A solar panel serves as the lid of a field robot. Hooks hold its front edge down while screws hold the rear. Two hooks are needed a year.

Datum: the slot's centre line on the rear face of a 20 mm aluminium profile; "up" and "forward" count from there.

- The profile's slot takes M5 nuts. Its top face is 10 mm up.
- The panel's flange, 2 mm thick, lies on that top face. When the panel is home, the flange's free edge is 2 mm forward of the datum.
- To open the lid, the panel slides 5.5 mm forward and must then lift off freely.
- The panel's glass is 25 mm up.
- Gusts lift each hook with 30 N.
- Sun, rain and dust.

The flange may be overlapped by less than the 5.5 mm that the panel slides, or the lid would never come off. I take 5 mm, so the tip lies 7 mm forward of the profile's face and clears the flange by 0.5 mm.

The hook is a small angle, 30 mm wide and 5 mm thick, printed in PA12 powder. Two pieces don't justify a tool, and the nylon won't scratch the flange. Its underside is 12.2 mm up, which leaves 0.2 mm over the flange. A 1.5 mm bevel at the tip guides the flange in. The top is at 17.2 mm, well under the glass.

One 5.5 mm hole takes an M5 screw into the slot. With 30 N at the very tip, the arm's root sees 30 × 7 = 210 N mm on a 30 x 5 section, or 1.7 MPa. PA12 carries many times that.

CAD program (CadQuery, mm):

```python
"""Solar hook. Reaches over the solar frame's front flange. Origin: on the top rail's rear slot."""

import cadquery as cq

PLATE_T = 5
M5_HOLE = 5.5
BAR, HALF = 20, 10
SOLAR_Y0 = -12
SOLAR_FLANGE = 30
SOLAR_FLANGE_T = 2
HOOK_REACH = 5

under, tip = HALF + SOLAR_FLANGE_T + 0.2, SOLAR_Y0 + SOLAR_FLANGE - HOOK_REACH - BAR

result = (
    cq.Workplane("YZ")
    .polyline([
        (0, -HALF),
        (PLATE_T, -HALF),
        (PLATE_T, under + PLATE_T),
        (tip, under + PLATE_T),
        (tip, under + 1.5),
        (tip + 1.5, under),
        (0, under),
    ])
    .close()
    .extrude(15, both=True)
    .cut(cq.Workplane("XZ").circle(M5_HOLE / 2).extrude(-PLATE_T))
)
```
